- Body of a screened RJ45 plug: latches into the jack, locates the contacts, grips the cable. 1,000,000 a year.
- Datum: x from body front, z from latch face; mm.
- Jack: body 11.68 x 6.60; latch 6.10 wide to shoulders at x 5.89, then 3.25; nose at most 2.34 ahead. Mouth 6.8 high, catches 8.38 from its contact-side wall.
- Contacts: 0.35 thick, pitch 1.02, heads x 0.45 to 4.95, undersides z 5.49 (odd) and 5.73 (even). Shanks 1.4 long, centred x 4.15 (odd), 2.2 (even).
- Core carrier, from rear: x 1.05 to 8.05, 8.7 wide, z 1.75 to 4.65; ahead of x 5.5, cores reach z 4.13, and on pin 8's side the carrier ends 4.1 from the middle.
- Screen: 0.2 sheet, flush outside, from x 5.9; panel 8.4 wide, sunk 0.5, to x 9.2.
- Boot: pocket 11.68 x 8.3 from x 13.6; hook 7 wide, 0.7 deep, rear face x 18.75.
- Cable: 5.8 jacket, 75 N pull.
- Thumb: 20 N at most.
- 50 °C, V-0.

Latch and cable grip both need a tough, springy plastic, so I mould them with the body in V-0 polycarbonate. A rear slide forms the cable's chamber and the gap under the latch.

The latch leaf starts at a nose 1.6 mm ahead and bends in two lands about 0.57 mm thick. The shoulders make the plug 8.9 mm high, so they must sink 8.9 - 8.38 + 0.2 = 0.72 mm. The tab's tip has 3.4 mm of travel before the body stops it.

For the cable, a clamp stands in a window on a 0.35 mm hinge. The crimp folds it 25 degrees, and its lip catches 0.3 mm under a ledge. The boot's hook uses the same window.

Contact slots are 0.33 mm wide and grip the 0.35 mm blades. Grooves 0.87 mm deep, falling away to 1.32 mm at the front, guide the jack's springs; they are shallow so that the 0.46 mm ribs between them fill. Behind the contact block, the sides step in 0.2 mm for the screen.

The part in FreeCAD (millimetres):

```python
"""Housing."""

import math
import FreeCAD as App
import Part
from FreeCAD import Vector

PLUG_W, PLUG_H = 11.68, 6.6
PINS = 8
PITCH = 1.02
LATCH_W, TAB_W, SHOULDER_X = 6.1, 3.25, 5.89
NOSE = 1.6
PLUG_L, STEP_X, REAR_H = 21.75, 13.5, 8.3  # the rear step lies inside the boot
AXIS = REAR_H / 2
PARTING, DRAFT = 1.3, 0.5
SLOPE = math.tan(math.radians(DRAFT))
BLOCK_L, EDGE_R = 5.8, 0.3  # the bare contact block ahead of the shell
GROOVE_W, GROOVE_L, GROOVE_Z = 0.56, 5.0, 5.73  # the ribs reach the full face; the grooves are shallow so that the ribs fill
SCOOP = 0.45  # each groove falls away ahead of its blade, under the jack's spring
OVERBEND = 5  # room to close the shell's flanges past square
ROWS = (3.65, 2.75)  # odd cores lie high and even cores low, against crosstalk
MOUTH_W, MOUTH_TOP, THROAT_TOP, FLOOR, FLARE = 9.1, 6.6, 5.35, 1.45, 0.5  # the cable's chamber
NOSE_H, TIP_R, SHOULDER_H, SHOULDER_L = 1.05, 0.5, 2.3, 0.6
RAKE = 0.17  # the shoulders lean forward, so that their corners swing clear of a catch 6.0 deep
LEAF_IN = [(0.9, -0.48), (2.5, -0.52), (2.9, -1.0), (SHOULDER_X, -1.15)]
LEAF_OUT = [(1.4, -NOSE_H), (1.9, -1.6), (3.65, -1.62), (SHOULDER_X - RAKE - SHOULDER_L, -SHOULDER_H)]
LEAF_R, BLEND_R, CHANNEL_X, CHANNEL_Z = 0.5, 1.0, 2.5, 0.22
ROOT = [LEAF_IN[0], (-0.6, -0.47), (-0.6, -0.4), (-0.6, 0.1), (0.3, 0.2), (CHANNEL_X, CHANNEL_Z)]  # long blends from nose to leaf and body
TAB_T = 1.3
TIP_T = 1.05
TAB_ANGLE = 12
LATCH_END = 15.0
WINDOW_L, WINDOW_W = 5.3, 8.4
LEDGE_X = STEP_X + WINDOW_L
HINGE_T, HINGE_L, FLEX_T = 0.35, 1.3, 0.5
CLAMP_W, CLAMP_T, CLAMP_FOLD, LIP, TAIL = 7.6, 1.1, 25, 0.3, 0.5
BAR_X, BAR_Z, BAR_L, BAR_W, BAR_H, BAR_PLAY = 1.05, 3.2, 7.0, 8.7, 2.9, 0.05
HOLE_D = 1.02
TRAY_END = 5.5
BAR_LOW, BAR_END = BAR_Z - BAR_H / 2, BAR_X + BAR_L
HEAD_X = 0.45
HEAD_Z = (5.49, GROOVE_Z)  # a short contact's head reaches far ahead of its shank, so it is deeper and lies in a seat
SHANK_X, SHANK_L = (4.15, 2.2), 1.4  # narrow two-tined shanks, odd behind even, keep the walls between the slots thick
SLOT_W = 0.33  # the slot grips the blade's faces, and the barbs bite into its ends
SHEET = 0.2
GAP = 0.1
PANEL_X = 9.2
PANEL_W = 8.4
PANEL_DROP = 0.5
SLIT = 0.25


def pin(n):
    """y of contact n (0 to 7)."""
    return (n - (PINS - 1) / 2) * PITCH


def tab_z(x):
    """The inner face of the latch's tab."""
    return LEAF_IN[-1][1] - (x - SHOULDER_X) * math.tan(math.radians(TAB_ANGLE))


def floor(x):
    """The drafted floor of the cable's chamber."""
    return FLOOR + (BAR_LOW - BAR_PLAY - FLOOR) * (PLUG_L - x) / (PLUG_L - BAR_X)


def roof(x):
    """The chamber's roof along the window, which funnels the jacket."""
    return THROAT_TOP + (MOUTH_TOP - THROAT_TOP) * (x - STEP_X) / WINDOW_L


def prism(points, direction):
    """The closed polygon through these vectors, extruded along direction."""
    return Part.Face(Part.makePolygon([*points, points[0]])).extrude(direction)


def slab(points, width):
    """A side profile of (x, z) points, extruded to this width about the plug's middle."""
    return prism([Vector(x, -width / 2, z) for x, z in points], Vector(0, width, 0))


def round_off(body, corners, radius):
    """Fillets the slab's edges across the plug at these (x, z) points."""
    edges = [
        min(body.Edges, key=lambda e: e.CenterOfMass.distanceToPoint(Vector(x, 0, z)))
        for x, z in corners
    ]
    return body.makeFillet(radius, edges)


def chamber():
    """The room for tray, load bar and jacket: it widens in steps, each with a ramp, and is drafted and flared to the rear."""
    y, z = pin(PINS - 1) + HOLE_D / 2, ROWS[0] + HOLE_D / 2
    ramp, step, rear, lean = GROOVE_L - GAP, TRAY_END - GAP, PLUG_L + FLARE, GROOVE_L * SLOPE
    high = BAR_Z + BAR_H / 2 + BAR_PLAY
    side = [
        (BAR_X, floor(BAR_X)), (rear, floor(rear)), (rear, MOUTH_TOP + 2 * FLARE), (PLUG_L - FLARE, MOUTH_TOP + lean), (LEDGE_X, MOUTH_TOP),
        (STEP_X, THROAT_TOP), (BAR_END + 3, THROAT_TOP - lean), (BAR_END, high + lean), (step, high), (ramp, z + lean), (BAR_X, z),
    ]
    plan = [
        (BAR_X, -BAR_W / 2), (rear, -MOUTH_W / 2), (rear, MOUTH_W / 2),
        (step, BAR_W / 2 + BAR_PLAY), (ramp, y + lean), (BAR_X, y),
    ]
    return slab(side, 2 * MOUTH_W).common(prism([Vector(px, py, 0) for px, py in plan], Vector(0, 0, REAR_H)))


def latch_gap():
    """The drafted room that the latch is pressed into; its floor stops the tab."""
    rear = PLUG_L + FLARE
    points = [*LEAF_IN, (rear, tab_z(rear)), (rear, CHANNEL_Z + (rear - CHANNEL_X) * SLOPE), ROOT[-1]]
    lines = Part.makePolygon([Vector(x, -LATCH_W / 2, z) for x, z in points])
    root = Part.BezierCurve()
    root.setPoles([Vector(x, -LATCH_W / 2, z) for x, z in ROOT[::-1]])
    gap = Part.Face(Part.Wire([*lines.Edges, root.toShape()])).extrude(Vector(0, LATCH_W, 0))
    return round_off(gap, LEAF_IN[1:3], LEAF_R)


def clamp(fold):
    """The jacket clamp: hinge, bead, springy neck and an upright prop. Folded, it is a V whose point bites the jacket.
    The neck gives as the prop's lip slides down the window's wall, then the prop's notch snaps onto the ledge."""
    hinge_x = STEP_X + HINGE_L / 2
    hinge_z = roof(hinge_x) + HINGE_T / 2

    def turned(points, angle):
        c, s = math.cos(math.radians(angle)), math.sin(math.radians(angle))
        return [
            (hinge_x + (x - hinge_x) * c + (z - hinge_z) * s, hinge_z - (x - hinge_x) * s + (z - hinge_z) * c)
            for x, z in points
        ]

    lip, notch, tail = turned([(LEDGE_X + LIP, MOUTH_TOP), (LEDGE_X, MOUTH_TOP), (LEDGE_X, MOUTH_TOP + TAIL)], -CLAMP_FOLD)
    lean = GROOVE_L * SLOPE
    bead, heel = STEP_X + HINGE_L, lip[0] + lean
    neck, prop = bead + CLAMP_T + 2 * lean, heel - CLAMP_T
    back = [(prop - lean, FLEX_T), (neck, FLEX_T), (neck - lean, CLAMP_T), (bead + lean, CLAMP_T), (bead, HINGE_T)]
    flap = [(bead, roof(bead)), (heel, roof(heel)), lip, notch, tail, (prop, tail[1]), *[(x, roof(x) + t) for x, t in back]]
    return slab([(STEP_X, THROAT_TOP), *turned(flap, fold), (STEP_X, THROAT_TOP + HINGE_T)], CLAMP_W)


def make_housing(fold=CLAMP_FOLD):
    # Contact block at full size; waist and rear step set back by the shell's thickness
    blocks = []
    for start, end, back, top in ((0, BLOCK_L, 0, PLUG_H), (BLOCK_L, STEP_X, SHEET, PLUG_H - SHEET), (STEP_X, PLUG_L, SHEET, REAR_H)):
        side = [(PLUG_W / 2 - back - abs(z - PARTING) * SLOPE, z) for z in (back, PARTING, top)]
        outline = [*side, *[(-y, z) for y, z in side[::-1]]]
        block = prism([Vector(start, y, z) for y, z in outline], Vector(end - start, 0, 0))
        edges = [e for e in block.Edges if e.BoundBox.XLength > 1 and abs(e.CenterOfMass.z - PARTING) > EDGE_R]
        blocks.append(block.makeFillet(EDGE_R, edges))
    housing = blocks[0].fuse(blocks[1]).fuse(blocks[2]).removeSplitter()

    # Drafted ends, with lead-ins for the jack and the boot
    for x, inward, top in ((0, 1, PLUG_H), (PLUG_L, -1, REAR_H)):
        lean = (top - PARTING) * SLOPE
        end = [(x, PARTING), (x + inward * lean, top - EDGE_R), (x + inward * (lean + EDGE_R), top), (x, top)]
        housing = housing.cut(slab(end, 2 * PLUG_W))

    # Recess for the shell's panel, and slopes under its flanges
    recess_w = PANEL_W + SLIT
    housing = housing.cut(
        Part.makeBox(
            PANEL_X + SHEET - BLOCK_L, recess_w, PLUG_H,
            Vector(BLOCK_L, -recess_w / 2, PLUG_H - SHEET - PANEL_DROP),
        )
    )
    rail = (PLUG_W - LATCH_W) / 2 - SHEET - EDGE_R
    slope = prism(
        [
            Vector(BLOCK_L, LATCH_W / 2, SHEET),
            Vector(BLOCK_L, LATCH_W / 2 + rail, SHEET),
            Vector(BLOCK_L, LATCH_W / 2, SHEET + rail * math.tan(math.radians(OVERBEND))),
        ],
        Vector(PLUG_L, 0, 0),
    )
    housing = housing.cut(slope).cut(slope.mirror(Vector(0, 0, 0), Vector(0, 1, 0)))

    # Nose and leaf, with a ramp up to the shoulders
    leaf = slab(
        [(-NOSE, PARTING), (-NOSE, -NOSE_H), *LEAF_OUT, (SHOULDER_X - RAKE, -SHOULDER_H), LEAF_IN[-1], (BLOCK_L, PARTING)],
        LATCH_W,
    )
    leaf = round_off(leaf, [(-NOSE, -NOSE_H), LEAF_OUT[1]], LEAF_R)
    leaf = round_off(leaf, LEAF_OUT[::2], BLEND_R)
    housing = housing.fuse(leaf)

    # Thumb tab
    corners = [(x, tab_z(x) - t) for x, t in ((SHOULDER_X + TAB_T, TAB_T), (LATCH_END, TIP_T), (LATCH_END, 0))]
    tab = slab([LEAF_OUT[-1], *corners, LEAF_IN[-1]], TAB_W)
    housing = housing.fuse(round_off(tab, corners[1:2], TIP_R)).removeSplitter()

    housing = housing.cut(latch_gap()).cut(chamber())

    # Comb that guides the jack's springs, seats for the short contacts' heads, and contact slots down to the load bar
    groove = slab([(0, GROOVE_Z - SCOOP), (HEAD_X, GROOVE_Z), (GROOVE_L, GROOVE_Z), (GROOVE_L, PLUG_H), (0, PLUG_H)], GROOVE_W)
    for n in range(PINS):
        housing = housing.cut(groove.translated(Vector(0, pin(n), 0)))
    for n in range(0, PINS, 2):
        housing = housing.cut(Part.makeBox(GROOVE_L, SLOT_W, PLUG_H, Vector(0, pin(n) - SLOT_W / 2, HEAD_Z[0])))
    for n in range(PINS):
        corner = Vector(SHANK_X[n % 2] - SHANK_L / 2, pin(n) - SLOT_W / 2, BAR_Z)
        housing = housing.cut(Part.makeBox(SHANK_L, SLOT_W, PLUG_H, corner))

    # Window and jacket clamp
    housing = housing.cut(Part.makeBox(WINDOW_L, WINDOW_W, REAR_H, Vector(STEP_X, -WINDOW_W / 2, AXIS)))
    return housing.fuse(clamp(fold)).removeSplitter()


result = make_housing()
Part.show(result)
```
